- Carries one propeller of a 208 g toy quadcopter and turns it at up to 6,300 rpm.
- Datum: the shaft's lower end, z up.
- z 0 to 4.7: plastic gear hub, 1.92 mm bore, pressed on first.
- z 5.1 to 7.1 and 25.5 to 27.5: ball bearings, 2.00 mm bore, already in their housing. The shaft enters them from below with the gear on it, and must slide in both.
- z 27.5 to 48: plastic propeller adapter, pressed on last until it stops on the shaft's end at z 43. It must not slip.
- Loads: 10 mN m, 0.78 N of lift, and 20 N sideways at z 46 in a tumble, after which the shaft must still run true.
- Damp grass and air.
- 400,000 a year.

Worst is the tumble. At the top of the upper bearing 20 N x 18.5 mm = 370 N mm, and on a 1.99 mm shaft that is 370 / 0.774 = 478 MPa. Soft 420 yields near 350 MPa, so the shaft is hardened; the grade also resists damp.

It is cut from wire, its upper end reduced by cold extrusion, then knurled, hardened and ground. Ground to 1.99 mm, it slides in both 2.00 mm bores, so no press fit loads the balls.

Both ends need a knurl to hold plastic, but the upper one has to pass through the bearings. The last 5.5 mm is therefore necked to 1.8 mm, which keeps the knurl's crests under 2 mm. The neck sees 20 x 8.5 / 0.573 = 297 MPa. A 0.3 mm cone joins the two diameters, and 0.2 mm chamfers lead both ends into their bores. The length is 43 mm, where the adapter stops.

CAD program (build123d, mm):

```python
"""Rotor shaft. Knurled for 4.5 mm from both ends, which are drawn plain here; the necked one goes first through the bearings"""

import math
from build123d import *

DRAFT = 0.75
SHAFT_D = 2
SHAFT_L = 43
SHAFT_NECK, NECK_L = 1.8, 5.5  # the upper end: its knurl of 0.25 pitch stands 1.93 across, and so passes the bearings
SHAFT_SLIP = 0.01
LOW = (Align.CENTER, Align.CENTER, Align.MIN)


def tan(degrees):
    return math.tan(math.radians(degrees))


class Post(BasePartObject):
    """A drafted round, d across at the height tip and widening toward the height root."""

    def __init__(self, d, tip, root, draft=DRAFT, mode=Mode.ADD):
        high = abs(root - tip)
        base = Plane((0, 0, tip), (1, 0, 0), (0, 0, root - tip))
        make = Solid.make_cone(d / 2, d / 2 + high * tan(draft), high, base) if draft else Solid.make_cylinder(d / 2, high, base)
        super().__init__(make, mode=mode)


seat, shoulder = SHAFT_D - SHAFT_SLIP, SHAFT_L - NECK_L
with BuildPart() as shaft:
    Cylinder(seat / 2, shoulder - 0.3, align=LOW)
    with Locations((0, 0, shoulder - 0.3)):
        Cone(seat / 2, SHAFT_NECK / 2, 0.3, align=LOW)
    Post(SHAFT_NECK, SHAFT_L, shoulder, 0)
    ends = shaft.edges().filter_by(GeomType.CIRCLE).sort_by(Axis.Z)
    chamfer([ends[0], ends[-1]], 0.2)

result = shaft.part
```
